Thirty hollow plastic keys of a toy piano rock side by side, 0.9 mm apart, and their fronts must not rub.

Datum: x from the centre line, y from the case's front, z from the wooden floor.

- Keys pivot at y = 121, z = 15, and swing 5 degrees. They are open below.
- At y = 69 their undersides lie at z = 10, or 5.5 when pressed; a white key's ceiling then comes down to z = 22.
- Hollows centre at x = -204.1, -190.5, -176.25, -162, -148.4, -133.6, -120, -107, -94, -81, -68, -54.4 (C to B), then again 164.5 further on. The last six are at 124.9, 138.5, 152.75, 167, 180.6 and 199.75.
- Widths inside, when pressed: C, E, F, B 10.5; D 11.8; G, A 9.3; black 8.0; last F 19.2.
- A felt ends at y = 66.
- 20,000 a year.

I guide each key from inside, where nothing shows: one finger stands up in every hollow. All thirty belong to a single steel angle, so their spacing comes from the tool and not from assembly.

The fingers rise to z = 17. That puts 7 mm of them inside a resting key and leaves about 5 mm under the ceiling of a pressed white one. The web between them stops at z = 4, which is 1.5 mm below a pressed key. Each finger is 0.2 mm narrower than its hollow, from 7.8 mm for a black key to 19 mm for the last F, with rounded tips so that keys drop on easily.

The angle is 1 mm DC01, stamped, folded once and zinc plated; a stamping tool pays at this volume. Its 16 mm base runs back from y = 69, clear of the felt, and has four 3.7 mm holes for screws into the floor.

CAD program (FreeCAD, mm):

```python
"""Key guide. An angle with a finger that stands in the hollow of each key, and keeps its front clear of its neighbours.

x and y are the brief's, but z = 0 lies 377 mm below the wooden floor, which is at FLOOR_Z.
"""

import FreeCAD as App
import Part
from FreeCAD import Vector
from math import radians, sin, sqrt, tan

BOARD = 12
CASE_Z = 365
FLOOR_Z = CASE_Z + BOARD
CLEAR_35 = 3.7
PITCH = 23.5
KEY_GAP = 0.9
KEY_WALL = 1.5
DRAFT = 1
KEY_Z = 405
BLACK_Y = 55
BLACK_W = 11.5
FULCRUM_Y, FULCRUM_Z, KEY_DEPTH, KEY_SWING = 121, 392, 18, 5
NOTCH_FLARE = 10
BLACK_FOOT, BLACK_FOOT_LENGTH = 3.4, 9
KEY_TOP = KEY_Z - FULCRUM_Z
KEY_UNDER = KEY_TOP - KEY_DEPTH
SHIFT = 2.5  # a group's outer black keys stand off their gaps
NECKS = {  # where black keys stand, from the left and right edges of a white key
    "Key CF": (None, -SHIFT), "Key D": (-SHIFT, SHIFT), "Key EB": (SHIFT, None),
    "Key G": (-SHIFT, 0), "Key A": (0, SHIFT), "Top key": (None, None)}
OCTAVE = [  # note, key, and its middle in white keys
    ("C", "Key CF", 0.5), ("Db", "Black key", 1 - SHIFT / PITCH), ("D", "Key D", 1.5),
    ("Eb", "Black key", 2 + SHIFT / PITCH), ("E", "Key EB", 2.5), ("F", "Key CF", 3.5),
    ("Gb", "Black key", 4 - SHIFT / PITCH), ("G", "Key G", 4.5), ("Ab", "Black key", 5),
    ("A", "Key A", 5.5), ("Bb", "Black key", 6 + SHIFT / PITCH), ("B", "Key EB", 6.5)]
NOTES, WHITES = range(30), 18
FRAME_T = 1.5
FRAME_SCREWS = (-190, -65, 65, 190)
FINGER_Y, FINGER_Z, FINGER_R, FINGER_PLAY, WEB_Z = 69, 394, 1, 0.2, 381  # the front guide
GUIDE_T, GUIDE_W, GUIDE_HALF, GUIDE_SCREW_Y = 1, 16, 211, 79


def neck(key):
    """Left and right edge of a white key between the black keys, from its middle."""
    left, right = NECKS[key]
    half, room = (PITCH - KEY_GAP) / 2, BLACK_W / 2 + KEY_GAP
    return -half if left is None else left + room - PITCH / 2, half if right is None else right - room + PITCH / 2


def tail_offset(key):
    return sum(neck(key)) / 2 if key in NECKS else 0


KEY = [OCTAVE[n % 12][1] for n in NOTES[:-1]] + ["Top key"]
KEY_X = [(n // 12 * 7 + OCTAVE[n % 12][2] - WHITES / 2) * PITCH for n in NOTES]
NOTE_X = [x + tail_offset(key) for x, key in zip(KEY_X, KEY)]


def key_underside(key):
    """(y, z) along the lower edge: a black key's foot, which lands flat on the felt, then the notch for the fulcrum."""
    front, flare = BLACK_Y - FULCRUM_Y, -KEY_UNDER * tan(radians(NOTCH_FLARE))
    toe, heel = KEY_UNDER - BLACK_FOOT, front + BLACK_FOOT_LENGTH
    foot = [(front, toe), (heel, toe - BLACK_FOOT_LENGTH * tan(radians(KEY_SWING))), (heel + 3, KEY_UNDER)] if key == "Black key" else []
    return foot + [(-0.15 - flare, KEY_UNDER), (-0.15, 0), (FRAME_T + 0.15, 0), (FRAME_T + 0.15 + flare, KEY_UNDER)]


def key_low(key):
    return min(z for _, z in key_underside(key))


def finger_width(key):
    """What the hollow of a pressed key leaves for its guide."""
    left, right = neck(key) if key in NECKS else (-BLACK_W / 2, BLACK_W / 2)
    inside = FINGER_Z - FINGER_R + (FULCRUM_Y - FINGER_Y) * sin(radians(KEY_SWING)) - FULCRUM_Z - key_low(key)
    return round(right - left - 2 * (KEY_WALL + inside * tan(radians(DRAFT))) - FINGER_PLAY, 2)


t, rear = GUIDE_T, FINGER_Y + GUIDE_W
bend_y, bend_z = FINGER_Y + 2 * t, FLOOR_Z + 2 * t  # both radii of the bend share this centre


def point(y, z):
    return Vector(-GUIDE_HALF, y, z)


def bend(r):
    """Quarter circle from the web to the floor."""
    return Part.Arc(point(bend_y - r, bend_z),
                    point(bend_y - r / sqrt(2), bend_z - r / sqrt(2)),
                    point(bend_y, bend_z - r)).toShape()


profile = Part.Wire([
    Part.makeLine(point(FINGER_Y, WEB_Z), point(FINGER_Y, bend_z)),
    bend(2 * t),
    Part.makeLine(point(bend_y, FLOOR_Z), point(rear, FLOOR_Z)),
    Part.makeLine(point(rear, FLOOR_Z), point(rear, FLOOR_Z + t)),
    Part.makeLine(point(rear, FLOOR_Z + t), point(bend_y, FLOOR_Z + t)),
    bend(t),
    Part.makeLine(point(FINGER_Y + t, bend_z), point(FINGER_Y + t, WEB_Z)),
    Part.makeLine(point(FINGER_Y + t, WEB_Z), point(FINGER_Y, WEB_Z)),
])
guide = Part.Face(profile).extrude(Vector(2 * GUIDE_HALF, 0, 0))

fingers = []
for x, key in zip(NOTE_X, KEY):
    width = finger_width(key)
    finger = Part.makeBox(width, t, FINGER_Z - WEB_Z, Vector(x - width / 2, FINGER_Y, WEB_Z))
    corners = [e for e in finger.Edges
               if e.BoundBox.ZMin > FINGER_Z - t / 2 and e.BoundBox.YLength > t / 2]
    fingers.append(finger.makeFillet(FINGER_R, corners))

screws = [Part.makeCylinder(CLEAR_35 / 2, t, Vector(x, GUIDE_SCREW_Y, FLOOR_Z)) for x in FRAME_SCREWS]

result = guide.fuse(fingers).cut(screws).removeSplitter()
Part.show(result)
```
